This block holds a model aircraft's landing gear leg and swings it 95° between two plates 20 mm apart. Datum: the pivot axis.

- Two pressed-in bushes, 10.02 × 7.5 mm, whose 15 × 1 mm flanges run on the plates.
- Leg: a 15 mm shank, square to the pivot, axis 5 mm in front of it; at least 15 mm of grip, releasable. A door bracket takes four M2 screws on a 20 mm circle round it.
- Drive: a 5.95 mm cross pin, sliding 16 to 21 mm from the pivot on a line 137.5° from the leg, round the back. At 21 mm it pushes across that line with 1.1 kN. A 4 mm screw passes its middle, through a 4.7 mm wide collar. With the leg folded, the screw runs beside the leg, about 14 mm behind the pivot, out of a housing that rocks with the pin. The housing's nose then ends 21.5 mm from the pivot on the leg's side, 5.8 mm wide there and 11.6 mm wide at 24.5 mm. As it rocks forward, it comes within 23.7 mm of the pivot.
- Leg folded, a 5 mm rod lies 3.5 mm in front of the pivot and 17.5 mm beyond it, away from the leg, which unfolds forwards. Other rods stay 25.5 mm off.

1,000 a year, used outdoors.

Everything hangs on one pivot bore, so the outline, fork and bore are milled in one set-up from 7075-T6, then anodised. The block is 19.6 mm wide, 0.2 mm clear of each plate.

The leg's socket is 17 mm deep. It leaves 2.3 mm of wall at the sides and 1.5 mm in front. The front face, 14 mm from the pivot, can go little further: with the leg down it passes the rod by about 0.6 mm. A 3 mm slit behind the socket ends in a 9 mm cross slot, so an M4 screw can close the socket on the shank.

The pin slides in an open fork with a 6 mm slot and prongs 8.25 mm thick. At 1.1 kN × 8.5 mm over 165 mm³ a prong sees about 57 MPa. A 5 mm slit through the fork passes the screw and guides the pin's collar. The fork's corners are rounded by 7 mm and swing within 23.6 mm of the pivot.

The model, in build123d:

```python
"""Trunnion. Its pivot is the x axis; the strut points along z."""

from math import cos, radians, sin, tan
from build123d import *

PLATE_GAP = 20
EDGE = 0.2  # chamfer on the milled edges
SWING = 95
CAM_R = 16
PIN_D = 6
RUNNING_PLAY = 0.05
M2 = dict(d=2, pitch=0.4, head=3.8, rim=0.3, torx=1.75, hole=2.2)
M4 = dict(d=4, pitch=0.7, head=8, rim=0.3, torx=3.95, hole=4.2)
LEAD_IN = 0.3
SIDE_GAP = 0.2
BLOCK_W = PLATE_GAP - 2 * SIDE_GAP
BLOCK_FRONT, BLOCK_BACK, BLOCK_TOP = 14, 11, 23.5
SHOULDER_R, KNEE_R, THROAT_R = 5, 8, 4.5
FORK_W, FORK_L, FORK_R = 22.5, 23, 7
FORK_ROOT = CAM_R - 0.5
FORK_MOUTH_R = 0.8
SLIT_W, SLIT_FLOOR = 5, 8.5  # the lead screw's way through the fork
SLIT_RUN_OUT = 79  # slope of the slit's floor: it runs out into the clamp's cross slot, clear of the screw as the housing rocks forward
STRUT_D, STRUT_OFFSET = 15, 5  # socket for a 15 mm oleo strut
STRUT_DEPTH = 17
CLAMP_SLIT, CLAMP_SLIT_L, CLAMP_RELIEF = 3, 12.5, 9
CLAMP_Y, CLAMP_Z = 5.5, BLOCK_TOP - 6
DOOR_PCD, DOOR_THREAD, DOOR_DRILL = 20, 2.5, 3.6
BUSH_D = 10
BUSH_WALL = 1
FLANGE_ROOM = 15.5
BUSH_LEDGE = PLATE_GAP / 2 - RUNNING_PLAY - BUSH_WALL
BELOW = (Align.CENTER, Align.CENTER, Align.MAX)


def polar(radius, angle):
    return Vector(radius * cos(radians(angle)), radius * sin(radians(angle)))


def corner(sketch, point):
    """The corner of a sketch that lies nearest to a point."""
    return sketch.vertices().sort_by_distance((*point, 0)[:3])[0]


def half_section(*points):
    """The section of a round piece, as (diameter, z) points."""
    with BuildSketch(Plane.XZ) as section:
        Polygon(*[(d / 2, z) for d, z in points], align=None)
    return section.sketch


def countersink(screw, depth, sunk=0):
    """A countersunk clearance hole, from z = 0 down."""
    rim = screw["rim"] + sunk
    cone = rim + (screw["head"] - screw["hole"]) / 2
    with BuildPart() as hole:
        revolve(half_section((0, 0), (screw["head"], 0), (screw["head"], -rim), (screw["hole"], -cone), (screw["hole"], -depth), (0, -depth)), Axis.Z)
    return hole.part


def tapped_hole(screw, thread, drilled):
    """A blind tapped hole with its drill's point, from z = 0 down."""
    core = screw["d"] - screw["pitch"]
    point = core / 2 / tan(radians(59))
    with BuildPart() as hole:
        revolve(half_section((0, 0), (screw["d"], 0), (screw["d"], -thread), (core, -thread), (core, -drilled), (0, -drilled - point)), Axis.Z)
    return hole.part


def fork_point(along, across):
    return polar(along, -SWING / 2) + polar(across, 90 - SWING / 2)


def fork_blank():
    """The trunnion's side before its fork is opened."""
    lean = radians(SWING / 2)
    knee = (-BLOCK_FRONT, (BLOCK_FRONT * sin(lean) - FORK_W / 2) / cos(lean))
    throat = (BLOCK_BACK, (FORK_W / 2 - BLOCK_BACK * sin(lean)) / cos(lean))
    shoulder, prongs = (BLOCK_BACK, BLOCK_TOP), [fork_point(FORK_L, way * FORK_W / 2) for way in (-1, 1)]
    with BuildSketch() as outline:
        Polygon((-BLOCK_FRONT, BLOCK_TOP), knee, *prongs, throat, shoulder, align=None)
        for point, radius in ((knee, KNEE_R), (throat, THROAT_R), (shoulder, SHOULDER_R), (prongs[0], FORK_R), (prongs[1], FORK_R)):
            fillet(corner(outline, point), radius)
    return outline.sketch


def trunnion_outline():
    with BuildSketch() as outline:
        add(fork_blank())
        with Locations(fork_point(FORK_L, 0)):
            SlotCenterToCenter(2 * (FORK_L - FORK_ROOT), PIN_D, rotation=-SWING / 2, mode=Mode.SUBTRACT)
        fillet([corner(outline, fork_point(FORK_L, way * PIN_D / 2)) for way in (-1, 1)], FORK_MOUTH_R)
    return outline.sketch


def slit_floor(radius=SLIT_FLOOR, run=BLOCK_FRONT):
    """What the slit leaves of the fork: flat below the pivot, round it, and out through the back."""
    bend = polar(radius, SLIT_RUN_OUT - 90)
    with BuildLine() as floor:
        Line((-run, -radius), (0, -radius))
        RadiusArc((0, -radius), bend, -radius)
        Line(bend, bend + polar(run, SLIT_RUN_OUT))
    return floor.wire()


DOOR_HOLES = [(spot.X, spot.Y - STRUT_OFFSET) for spot in (polar(DOOR_PCD / 2, 45 + 90 * k) for k in range(4))]
RELIEF_Z = BLOCK_TOP - CLAMP_SLIT_L

top, side = Plane.XY.offset(BLOCK_TOP), Plane.YZ.offset(BLOCK_W / 2)
with BuildPart() as block:
    with BuildSketch(Plane.YZ):
        add(trunnion_outline())
    extrude(amount=BLOCK_W / 2, both=True)
    chamfer([edge for face in block.faces().filter_by(Plane.YZ) for edge in face.edges()], EDGE)
    with BuildSketch(Plane.YZ):
        with BuildLine():
            floor, far = slit_floor(), 2 * FORK_L
            add(floor)
            Polyline(floor @ 1, (far, 0), (far, -far), (-BLOCK_FRONT, -far), floor @ 0)
        make_face()
    extrude(amount=SLIT_W / 2, both=True, mode=Mode.SUBTRACT)
    half = [(BUSH_D, BUSH_LEDGE - BUSH_WALL), (BUSH_D + 2 * BUSH_WALL, BUSH_LEDGE), (FLANGE_ROOM, BUSH_LEDGE), (FLANGE_ROOM, BLOCK_W / 2), (0, BLOCK_W / 2)]
    revolve(Rot(0, 90, 0) * half_section(*half, *[(d, -x) for d, x in reversed(half)]), Axis.X, mode=Mode.SUBTRACT)  # one bore for both bushes
    socket = half_section((0, 0), (STRUT_D + 2 * LEAD_IN, 0), (STRUT_D, -LEAD_IN), (STRUT_D, -STRUT_DEPTH), (0, -STRUT_DEPTH))
    revolve(Pos(0, -STRUT_OFFSET, BLOCK_TOP) * socket, Axis((0, -STRUT_OFFSET, 0), (0, 0, 1)), mode=Mode.SUBTRACT)
    with Locations(top), Locations(*DOOR_HOLES):
        add(tapped_hole(M2, DOOR_THREAD, DOOR_DRILL), mode=Mode.SUBTRACT)
    with BuildSketch(Plane.XZ.offset(STRUT_OFFSET)):
        with Locations((0, RELIEF_Z)):
            SlotOverall(CLAMP_RELIEF, CLAMP_SLIT)
            Rectangle(CLAMP_SLIT, CLAMP_SLIT_L, align=(Align.CENTER, Align.MIN))
    extrude(amount=-STRUT_OFFSET - BLOCK_BACK, mode=Mode.SUBTRACT)  # lets the socket close
    with Locations(side), Locations((CLAMP_Y, CLAMP_Z)):
        add(countersink(M4, BLOCK_W / 2), mode=Mode.SUBTRACT)
        Cylinder(M4["d"] / 2, BLOCK_W, align=BELOW, mode=Mode.SUBTRACT)

result = block.part
```
